The truck's tiller swings on an upright shaft. Please design that shaft. Datum: its axis and the top face of the fixed housing, which is 84 mm in diameter.

- Two 6005 ball bearings (25 × 47 × 12): one flush with the top face, the other with its lower face 97.7 mm down.
- Tiller yoke: sits 16 mm above the housing on three M6 screws, 19 mm from the axis, at 90°, 180° and 270°.
- Swing stop: a separate hardened finger, 10 mm thick and 24 long, 33 mm from the axis at 0°. It must reach 8 mm into a slot in the housing's top.
- Sensor hub: bore 24 mm, 109 to 123 mm down.
- Two cables, 6 and 3 mm, pass through the middle.

A person may haul with 300 N: 455 mm from the axis with the tiller lowered, or 550 mm above the housing with it upright. Splash water. 200 a year.

With the tiller upright, 300 N at 550 mm makes 165 Nm. The bearings fix the outside at 25 mm, and the two cables want a 14 mm bore. That section bends with 165 Nm / 1,383 mm³ = 119 MPa, well within C45. Shaft and flange are turned from one bar, with both bearing seats in one chucking so that they run true. Then the flange is zinc-plated, with the finger's hole plugged and the shaft below masked and oiled: 8 µm of zinc would swell the 25.01 mm seats to 25.03 mm, too tight for the bearings.

The flange is as wide as the housing and 14 mm thick. It stands 2 mm above the housing; a small shoulder, 28.4 mm across, touches only the upper bearing's inner ring. A circlip groove below the lower bearing holds the shaft down. Under it the shaft narrows to 24 mm for the sensor hub.

The finger is pressed into the flange, flush on top, and so stands out 10 mm: 2 across the gap and 8 in the slot. At the stop it takes 300 N × 455 mm / 33 mm = 4.1 kN. A countersink leads it in.

The model, in build123d:

```python
"""Pivot shaft. Heights count from the floor: the housing's top face is at z = 908."""

import math
from build123d import *

T6 = 6.35
BEARING_FIT = 0.01
DOWEL_FIT = 0.03
TILLER_SEAT_Z, PIVOT_TOP, YOKE_SEAT_Z = 800 + T6, 908, 924
PIVOT_D = 84
PIVOT_STOP_R = 33
PIVOT_FINGER_D = 10
PIVOT_FINGER_SINK = 12  # the countersink that leads the finger in
YOKE_SCREWS = [(-19, 0), (0, -19), (0, 19)]


def spots(points, z=0, frame=Pos()):
    return [frame * Pos(x, y, z) for x, y in points]


CUT = Mode.SUBTRACT


def rounded(corners):
    """A polygon's face; a corner given as (x, y, r) has that radius."""
    points, ends = [Vector(*c[:2]) for c in corners], []
    for k, (corner, p) in enumerate(zip(corners, points)):
        r = corner[2] if len(corner) > 2 else 0
        a, b = (points[k - 1] - p).normalized(), (points[(k + 1) % len(points)] - p).normalized()
        half = math.radians(a.get_angle(b)) / 2
        ends.append((p + a * (r / math.tan(half)), p + (a + b).normalized() * (r / math.sin(half) - r), p + b * (r / math.tan(half))) if r else (p, None, p))
    edges = []
    for (start, middle, end), following in zip(ends, ends[1:] + ends[:1]):
        if middle is not None:
            edges.append(Edge.make_three_point_arc(start, middle, end))
        if (following[0] - end).length > 1e-6:
            edges.append(Edge.make_line(end, following[0]))
    face = Face(Wire(edges))
    return face if face.normal_at().Z > 0 else -face


def drill(places, diameter, depth):
    """Holes through a wall, from each place toward its -z."""
    with Locations(*[p * Pos(0, 0, -depth / 2) for p in places]):
        Cylinder(diameter / 2, depth + 1, mode=CUT)


def spun(*profile):
    """The solid that a profile of (radius, z) sweeps about z."""
    return Solid.revolve(Plane.XZ * rounded(profile), 360, Axis.Z)


def turn(*profile, mode=Mode.ADD):
    add(spun(*profile), mode=mode)


r, low, groove = 12.5 + BEARING_FIT / 2, TILLER_SEAT_Z - 26, TILLER_SEAT_Z + 4
with BuildPart() as shaft:  # hollow for the tiller's two cables
    turn((7, low), (r - 1.5, low), (r - 0.5, low + 1), (r - 0.5, groove - 4), (r, groove - 3.5), (r, groove - 1.3), (11.95, groove - 1.3), (11.95, groove), (r, groove), (r, PIVOT_TOP),
         (14.2, PIVOT_TOP), (14.2, PIVOT_TOP + 2), (PIVOT_D / 2, PIVOT_TOP + 2), (PIVOT_D / 2, YOKE_SEAT_Z), (7, YOKE_SEAT_Z))
    drill(spots(YOKE_SCREWS, YOKE_SEAT_Z), 6, YOKE_SEAT_Z - PIVOT_TOP - 2)
    with Locations((PIVOT_STOP_R, 0, YOKE_SEAT_Z)):
        CounterSinkHole((PIVOT_FINGER_D - DOWEL_FIT) / 2, PIVOT_FINGER_SINK / 2, YOKE_SEAT_Z - PIVOT_TOP, 90)

result = shaft.part
```
